- Opens and shuts the air inlet of a balancing valve, hundreds of times a day, without oil.
- Datum: the inlet's lip, 7 mm inside and 7.5 mm outside. Distances run back from it, into the valve block.
- A Ø14 chamber full of supply air is 20 mm deep. Behind it follows a reamed Ø7 guide, 9 mm long, with a flat floor; outlet air reaches it through a 3 mm hole.
- The part carries a rubber disc, Ø9.9 × 1.2, which seals on the lip and on a Ø4.5 vent tube that pushes the part open.
- Normal opening is 1 mm. A metal stop must follow at 1.5 mm.
- A spring, 9.5 mm outside and 7.9 mm inside, stands on the chamber's floor. It gives 5.4 N at 16.5 mm length.
- Supply and outlet must stay separate along the guide.
- 60 a year.

Supply air surrounds the part, so it should find equal areas at both ends. The tail runs in the 7 mm guide, as wide as the lip, and an O-ring parts supply from outlet there.

The tail is 6.9 mm thick. Its groove, 4.35 mm in diameter, squeezes a 1.5 mm cord to 1.325 mm, only 12%, to keep the drag below the spring's 5.4 N.

The head is 11.5 mm across and leaves 50 mm² around it in the chamber, against about 22 mm² at the lip when it is 1 mm open. Its back lies 3.5 mm behind the lip, which gives the spring its 16.5 mm. A recess 1 mm deep holds the disc, 0.2 mm proud, so rubber meets the lip first.

The tail ends 27.5 mm behind the lip, 1.5 mm short of the guide's floor: that is the stop. Brass turns cleanly at this size, runs well in the guide and needs no coating.

CAD program (build123d, mm):

```python
"""Poppet. Balanced: its tail runs sealed in a guide with the output behind it. The bias spring shuts it against its O-ring's drag. z = 0 is the valve block's face and z falls into the block; the inlet's lip is at z = -1."""

from build123d import *

CHAMBER_L = 21
GUIDE_D = 7
GUIDE_L = 9
POPPET_LIFT = 1.5
SEAT_HIGH = 1
POPPET_D, POPPET_BACK, POPPET_PLAY, POPPET_NIB, POPPET_RING_Z, DISC_D, DISC_T = 11.5, -4.5, 0.1, 5, -25, 10, 1.2
POPPET_END = POPPET_LIFT - CHAMBER_L - GUIDE_L
DOWN = (0, 0, -1)


def facing(at, way, x=None):
    """A place whose z points the given way."""
    return Location(Plane(origin=at, z_dir=way, x_dir=x))


def stepped(rows, edge, out):
    """Points (diameter, z) of rows (diameter, from, to[, chamfer below, chamfer above]), with every outer corner chamfered."""
    points = []
    for k, (d, z0, z1, *own) in enumerate(rows):
        low, high = own or (edge, edge)
        low *= k == 0 or out * (d - rows[k - 1][0]) > 0
        high *= k == len(rows) - 1 or out * (d - rows[k + 1][0]) > 0
        points += [(d - 2 * out * low, z0)] * bool(low) + [(d, z0 + low), (d, z1 - high)] + [(d - 2 * out * high, z1)] * bool(high)
    return points


def shaft(*rows, edge=0.5):
    return stepped(rows, edge, 1)


def half_section(outside, inside=None):
    """The sketch that is revolved about z."""
    corners = outside + (inside or [(0, outside[0][1]), (0, outside[-1][1])])[::-1]
    return Face(Wire.make_polygon([(d / 2, 0, z) for d, z in corners]))


def ring_section(d0, d1, z0, z1):
    return half_section([(d1, z0), (d1, z1)], [(d0, z0), (d0, z1)])


def hole(at, along, d, depth, **more):
    """A drilled hole; depth is that of its full diameter."""
    return dict(at=list(at), along=list(along), d=d, depth=depth, **more)


def drilled(holes):
    """The metal that drills, taps, reamers and countersinks take out."""
    cuts = []
    for h in holes:
        wide, deep = h.get("tap", h.get("ream", h["d"])), h.get("tap_depth", h["depth"])
        mouth = [(h["countersink"] + 1, -0.5), (wide, (h["countersink"] - wide) / 2)] if "countersink" in h else [(wide, -0.5)]
        step = [(h["d"], deep), (h["d"], h["depth"])] if "tap" in h else []
        point = [(0, h["depth"] + (0 if h.get("flat") else 0.3 * h["d"]))]
        section = Face(Wire.make_polygon([(d / 2, 0, z) for d, z in [(0, -0.5), *mouth, (wide, deep), *step, *point]]))
        cuts.append(facing(h["at"], h["along"]) * Solid.revolve(section, 360, Axis.Z))
    return cuts


def grooved(grooves, out_to):
    """The metal that a grooving tool takes out between each groove's diameter and out_to."""
    return [Solid.revolve(ring_section(*sorted((d, out_to)), z0, z1), 360, Axis.Z) for d, z0, z1 in grooves]


POPPET_FACE = -SEAT_HIGH - 0.2
POPPET_OUTSIDE = shaft((POPPET_NIB, POPPET_END, POPPET_END + 1), (GUIDE_D - POPPET_PLAY, POPPET_END + 1, POPPET_BACK), (POPPET_D, POPPET_BACK, POPPET_FACE), edge=0.2)
POPPET_GROOVE = (4.35, POPPET_RING_Z - 1, POPPET_RING_Z + 1)  # for an O-ring 4.5 x 1.5, greased and lightly squeezed
POPPET_RECESS = hole((0, 0, POPPET_FACE), DOWN, DISC_D, POPPET_FACE + SEAT_HIGH + DISC_T, flat=True)

with BuildPart() as poppet:
    revolve(half_section(POPPET_OUTSIDE), Axis.Z)
    add(grooved([POPPET_GROOVE], POPPET_D) + drilled([POPPET_RECESS]), mode=Mode.SUBTRACT)

result = poppet.part
```
